Please design the lowest length of steel in the left foreleg of a life-size animal figure. It joins the foot plate to the next length of leg, which will be made from whatever section you choose.

Take the datum where its axis meets the level top of the foot plate. The axis ends 152 mm higher and 32 mm further in toward the body. From there the next length runs 245 mm back, 290 mm up and 62 mm inward. Both joints are welded.

A soft paw closes round it. The paw's hole is upright, 72 mm across, with its axis 17 mm inward of the datum, and runs from 14 to 142 mm above the plate. The steel mustn't touch it.

A visitor pushing the figure puts 50 N m into the foot, in any direction. Twenty a year.

The load is modest and the room is tight, so the paw's hole picks the section. The axis leans 12° and stands 13.6 mm off the hole's centre at both ends. A 30 mm square tube then reaches 31 mm from that centre, inside the 36 mm radius. A 40 mm tube would reach 38 mm and press into the paw.

I use S235 tube, 30 x 30 x 2.5. At 50 N m, bent across its corners, it sees 50,000 / 1,650 mm³ = 30 MPa.

Both ends are single saw cuts. The bottom is cut at 12°, so that the tube sits flat on the plate. The top is cut at 19.8°, half the angle to the next length, so that two equal mitres meet all round. The two cuts tilt about different faces of the tube, so it must be turned by a quarter between them. Length along the axis is 155 mm.

The part in CadQuery (millimetres):

```python
"""Left foreleg pastern."""

import math
import cadquery as cq

BLOCK = (210, 95, 100)
BASE_Z = BLOCK[2]
BASE_TUBE = 40
BASE_TOP = BASE_Z + BASE_TUBE
FOOT_T = 6
PAD_T = 12
FOOT_TOP = BASE_TOP + PAD_T + FOOT_T
SPLAY = 12  # the legs spread outward by this angle
HIND_SIZE = 0.82
PAWS = {"Left foreleg": (1, 12, 1), "Right foreleg": (-1, 12, 1), "Left hind leg": (1, 0, HIND_SIZE), "Right hind leg": (-1, -6, HIND_SIZE)}  # side, turned out by, size
TUBE = 30
POST_WALL = 2.5
RAIL_X = 165
RAIL_Z = 850
RAIL_LOW = RAIL_Z - TUBE / 2
POSTS = {"Left foreleg": [(-555, FOOT_TOP), (-555, 310), (-310, 600), (-385, RAIL_LOW)], "Right foreleg": [(-600, FOOT_TOP), (-600, 310), (-335, 600), (-385, RAIL_LOW)],
         "Left hind leg": [(644, FOOT_TOP), (644, 380), (400, 620), (450, RAIL_LOW)], "Right hind leg": [(752, FOOT_TOP), (752, 400), (500, 620), (450, RAIL_LOW)]}
Z = cq.Vector(0, 0, 1)


def splay(z):
    """Where the plane of the left leg posts lies at a height."""
    return RAIL_X + (RAIL_LOW - z) * math.tan(math.radians(SPLAY))


SPLAY_OUT = cq.Vector(math.cos(math.radians(SPLAY)), 0, math.sin(math.radians(SPLAY)))


def tube(size, wall, length, cuts=((0, 0), (0, 0))):
    """Square tube along x from the origin. cuts: mitre and bevel of each end."""
    ends = [cq.Plane(origin=(x, 0, 0), normal=(1, -math.tan(math.radians(m)), -math.tan(math.radians(b)))) for x, (m, b) in zip((0, length), cuts)]
    blank = cq.Workplane("YZ", origin=(-size, 0, 0))
    bore = blank.rect(size - 2 * wall, size - 2 * wall).extrude(length + 2 * size).edges("|X").fillet(wall)
    bar = blank.rect(size, size).extrude(length + 2 * size).edges("|X").fillet(2 * wall).cut(bore)
    below = cq.Workplane(ends[0]).rect(4 * size, 4 * size).extrude(-2 * size)
    above = cq.Workplane(ends[1]).rect(4 * size, 4 * size).extrude(2 * size)
    return bar.cut(below).cut(above)


def post_points(name):
    return [cq.Vector(PAWS[name][0] * splay(z), y, z) for y, z in POSTS[name]]


def post_frame(name, k):
    a, b = post_points(name)[k:k + 2]
    return cq.Plane(origin=a, xDir=b - a, normal=(PAWS[name][0] * SPLAY_OUT.x, 0, SPLAY_OUT.z))


def post_cuts(name, k):
    """Length, and mitre and bevel at each end, of one of a leg's three tubes."""
    points, frame = post_points(name), post_frame(name, k)
    ways = [(b - a).normalized() for a, b in zip(points, points[1:])]
    normals = [Z, ways[0] + ways[1], ways[1] + ways[2], Z][k:k + 2]
    return (points[k + 1] - points[k]).Length, [[-math.degrees(math.atan(n.dot(across) / n.dot(frame.xDir))) for across in (frame.yDir, frame.zDir)] for n in normals]


name = "Left foreleg"
k = 0

result = tube(TUBE, POST_WALL, *post_cuts(name, k))
```
